In a robot's tool changer, six steel balls hold the tool. One moving part must push them out and let them back. Depths run down from the arm's tool face.

- Cylinder: 28 mm bore from 7 to 22. Below it a 15 mm bore runs to the nose's end at 41.
- Balls: 6 mm, centres at 35.5. Locked, they stand on a 20.6 mm circle; tools vary, so 0.15 mm of radial fit or wear must be made good either way. Released, they must lie within the 24 mm nose.
- Spring: 10.5 mm outside. Its lower end is at 31.5 when locked (74 N) and at 25 when released (128 N).
- Air at 5 bar enters at 20.5 and releases; without air the tool stays on.
- A ring magnet, 18 x 27 x 2, rides along, from 18 to 20 when locked.
- The balls pass on 28 Nm of tilt.
- 4,000 a year.

The balls press on a tiny spot, an estimated 4.2 GPa at 28 Nm. That calls for a hardened bearing steel, so it is 100Cr6: turned, hardened, then ground.

From the rod down, the cam has four zones. A 6° taper, 3.2 mm long and down to 14.27 mm across, presses the balls tight; the locked position is 1.5 mm below its upper end, so 1.5 mm of travel down gives 0.16 mm of radius outwards. On the way up the balls meet the parallel stretch after 1.54 mm, which gives 0.16 mm inwards too. With a 3 mm taper they would meet it after 1.34 mm, which gives only 0.14 mm: 0.01 mm short of the need, so the tightest tools would not lock. Next comes a 1.5 mm parallel stretch, from which no pull can drive it back. A 30° ramp, which pushes the balls out, leads to an 11.8 mm tip, on which the balls lie within 23.8 mm.

The head is 27.92 mm and the rod 14.94 mm across, each with an O-ring groove. Between the two bores air acts on 439 mm²: just under 220 N against the spring's 128 N.

The spring stands in an 11 mm pocket, 18 mm deep. That leaves 1.2 mm of wall behind the rod's groove. A collar under the head carries the magnet and lands on the cylinder's floor first.

CAD program (CadQuery, mm):

```python
"""Changer piston."""

import math
import cadquery as cq

LID = 4
CYLINDER_R = 14
CYLINDER_FOOT = 22
ROD_R = 7.5
LID_SPIGOT = 3
PISTON_TOP = 15
PISTON_HIGH = 4.5
COLLAR_R = 9
ROD_SEAL = 31
PISTON_R, PISTON_ROD = CYLINDER_R - 0.04, ROD_R - 0.03
BALL = 6
BALL_AT = 35.5
SPRING_FOOT = 33
SPRING_POCKET = 11
TAKE_UP = 1.5
TAPER = 6
TAPER_LONG = 3.2  # the balls meet the dwell 0.16 before the taper's end
DWELL = 1.5
RAMP = 30
TIP_R = 5.9
RELEASE = PISTON_TOP - TAKE_UP - LID - LID_SPIGOT


TAPER_RISE = math.tan(math.radians(TAPER))


def piston_cam(stock=0):
    """From the rod down: the taper that draws the tool tight, a parallel dwell that no pull can drive back, the ramp that pushes the balls out, and the tip."""
    start, dwell = BALL_AT - BALL / 2 * math.sin(math.radians(TAPER)), PISTON_ROD - TAPER_LONG * TAPER_RISE
    ramp = start + TAPER_LONG + DWELL
    corners = ((PISTON_ROD, start), (dwell, ramp - DWELL), (dwell, ramp), (TIP_R, ramp + (dwell - TIP_R) / math.tan(math.radians(RAMP))), (TIP_R, BALL_AT + TAKE_UP + RELEASE + 0.5))
    return [(r + stock, -z) for r, z in corners]


def make_changer_piston(stock=0):
    """The spring keeps it locked when the air fails. Its taper makes good 0.16 mm of fit or wear either way; at 28 Nm a ball presses it with 4.2 GPa.
    Drawn resting on the cylinder's floor, as without a tool: z = 0 is the arm's tool face, and Z points up. Locked, it stands 1.5 mm higher."""
    head, rod, top, foot = PISTON_R + stock, PISTON_ROD + stock, -PISTON_TOP, -PISTON_TOP - PISTON_HIGH
    cam = piston_cam(stock)

    def rims(radius, *heights):
        """Picks the round edges of this radius at these heights."""
        return lambda e: abs(e.radius() - radius) < 1e-3 and any(abs(e.Center().z - z) < 1e-3 for z in heights)

    return (
        cq.Workplane("XZ")
        .polyline([
            (0, -SPRING_FOOT), (SPRING_POCKET / 2, -SPRING_FOOT), (SPRING_POCKET / 2, top), (head, top),
            (head, top - 1.25), (CYLINDER_R - 1.2, top - 1.25), (CYLINDER_R - 1.2, top - 3.25), (head, top - 3.25),
            (head, foot), (COLLAR_R, foot), (COLLAR_R, -CYLINDER_FOOT), (rod, -CYLINDER_FOOT),
            (rod, 0.7 - ROD_SEAL), (ROD_R - 0.8, 0.7 - ROD_SEAL), (ROD_R - 0.8, -0.7 - ROD_SEAL), (rod, -0.7 - ROD_SEAL),
            *cam, (0, cam[-1][1]),
        ])
        .close()
        .revolve(360, (0, 0, 0), (0, 1, 0))
        .edges("%CIRCLE").filter(rims(head, top, foot)).chamfer(0.3 + stock)
        .edges("%CIRCLE").filter(rims(COLLAR_R, foot)).fillet(0.6)
    )


result = make_changer_piston()
```
